A cam arm 4 mm thick closes a check valve, and this spring turns it. Measured from the arm's pivot axis, the needed torque is 2.6 N m when shut, and no more than 5.5 N m after a further 40 degrees. The spring sits on two 9.5 mm sleeves, one each side of the arm, between ears 73.3 mm apart. A roller leaves a radius of 9.6 mm free round the axis. The arm's back can be pushed about 22 mm from the axis. The reaction goes into two wells in the seat ring: they open 17.5 mm below the axis, are 14 mm deep, and span 28 to 36.3 mm either side of the arm's middle. Their bearing walls are 10.9 mm from the axis, toward the valve's bore. It stands in drinking water, and 3,000 are wanted each year.

The torque may only about double over 40 degrees, so the spring is wound 40 degrees when shut and 80 when open. That asks for 65 N mm a degree. Two coils side by side give it, with 3 mm wire, a mean diameter of 14 mm when fitted and nine turns each. Their outer radius is then 8.5 mm, and 8.6 mm when free, inside the 9.6 mm allowed.

One wire makes the whole spring. A loop in the middle straddles the arm and presses on its back, so both coils push evenly. The outer legs reach down into the wells and end in a 30 degree bend of 6 mm radius, which bears on the wall in place of a cut end.

The model shows the finished spring free, after presetting. Its loop lies 40 degrees further toward the valve's bore than when fitted and shut: coiled to its fitted shape, it would give no torque there instead of 2.6 N m. Winding it those 40 degrees adds a ninth of a turn to each coil and draws it in, so the free mean diameter is 14.2 mm.

The material is hard-drawn 301 stainless wire, wound on a CNC former and stress relieved. At full swing the stress is 980 MPa, or 1,165 with curvature: 75% of the wire's 1,550 MPa. That is high, so the spring is preset by winding it past full swing. The load tightens the coils, and they still clear the sleeves by 1.35 mm on diameter.

The model, in FreeCAD:

```python
"""Spring, in its free shape after presetting; fitted with the valve shut, it is wound 40 degrees.

About the arm's pivot axis, z, with the valve's bore toward -x: a leg, a coil and half the loop, and their mirror image.
"""

from math import cos, radians, sin

import FreeCAD as App
import Part
from FreeCAD import Vector

WIRE, COIL_R, COIL_PITCH, COILS, LOOP_R, LOOP_L = 3, 7.1, 3.35, 9, 4, 16.7
PRELOAD = 40
LOOP_LEAN = 19 - PRELOAD  # fitted, with the valve shut, the loop leans 19 degrees away from the bore
LEG_L = 26
LEG_LEAN = 5
TOE_R, TOE, TOE_L = 6, 30, 1  # each leg bears with a bend, and not with its cut end


def polar(r, angle):
    return Vector(r * cos(radians(angle)), r * sin(radians(angle)), 0)


TURNS = COILS + (LOOP_LEAN - LEG_LEAN) / 360
LEG_X = LOOP_R + TURNS * COIL_PITCH
LOOP_ROOT, LOOP_WAY = polar(COIL_R, 180 - LOOP_LEAN), polar(1, 90 - LOOP_LEAN)
LEG_ROOT = polar(COIL_R, 180 - LEG_LEAN)
LOOP_TIP = LOOP_ROOT + LOOP_WAY * (LOOP_L + LOOP_R)


def run(start, heading, steps):
    """Draws a run of tangent arcs and straights, and gives its edges."""
    edges = []
    for size, turn in steps:
        if turn:
            center = start + polar(size, heading + 90)
            middle = center + polar(size, heading + turn / 2 - 90)
            end = center + polar(size, heading + turn - 90)
            edges.append(Part.Arc(start, middle, end).toShape())
        else:
            end = start + polar(size, heading)
            edges.append(Part.makeLine(start, end))
        start = end
        heading += turn
    return edges


inner, outer = LOOP_ROOT + Vector(0, 0, LOOP_R), LEG_ROOT + Vector(0, 0, LEG_X)
coil = Part.makeHelix(COIL_PITCH, TURNS * COIL_PITCH, COIL_R)
coil.Placement = App.Placement(Vector(0, 0, LOOP_R), App.Rotation(Vector(0, 0, 1), 180 - LOOP_LEAN))

loop_end = inner + LOOP_WAY * LOOP_L
loop_middle = LOOP_ROOT + LOOP_WAY * (LOOP_L + LOOP_R * cos(radians(45))) + Vector(0, 0, LOOP_R * sin(radians(45)))
path = Part.Wire(
    [
        Part.Arc(LOOP_TIP, loop_middle, loop_end).toShape(),
        Part.makeLine(loop_end, inner),
        *coil.Edges,
        *run(outer, 270 - LEG_LEAN, [(LEG_L, 0), (TOE_R, TOE), (TOE_L, 0)]),
    ]
)

profile = Part.Wire([Part.Circle(LOOP_TIP, Vector(0, 0, 1), WIRE / 2).toShape()])
half = path.makePipeShell([profile], True, False)
spring = half.fuse(half.mirror(Vector(0, 0, 0), Vector(0, 0, 1)))

result = spring
Part.show(result)
```
